- Backs the upper edge of a shutter rail, so that a sideways knock cannot push the rail in towards the truck's case.
- Datum: x outward from the truck's middle, z from the floor.
- The case's side plate has its outer face at x 380. The rail's upright web has its inner face at x 443.
- The rail is bolted at z 310 to a bracket whose upper edge is at z 322. The rail's top, on which the shutters ride, is at z 343; this part may not stand higher. Its upper inner corner is rounded with 8 mm radius, so the web is flat only up to z 335.
- The rail must come off sideways once its nuts are undone.
- Load: a sideways push of 250 N.
- Two places on each side of the truck, 2400 a year. Indoor air.

What is wanted is a distance piece between case and rail, above the bracket. A round bar of 20 mm is nearly the largest that fits: the space from the bracket's edge to the rail's top is 21 mm high. Centred at z 333, it clears the bracket by 1 mm and ends level with the rail's top.

The size matters because the rail's corner is rounded. The bar's end bears on the flat web over its lower 12 mm, from z 323 to 335. Strength is no issue: 250 N on the 197 mm² in contact is 1.3 MPa.

The length is 443 - 380 = 63 mm. The bar is welded to the side plate only, and the rail just rests against its free end, so the rail can still be taken off.

S235 round bar, sawn to length and coated with the frame, needs no further work.

The model, in CadQuery:

```python
"""Rail strut. Its z runs along the bar, which is the brief's x; its origin lies on the side plate's outer face, at the brief's x 380 and z 333."""

import cadquery as cq

WALL = 4
CASE_X = 380
RAIL_X = 447

diameter = 20
length = RAIL_X - WALL - CASE_X

result = cq.Workplane("XY").circle(diameter / 2).extrude(length)
```
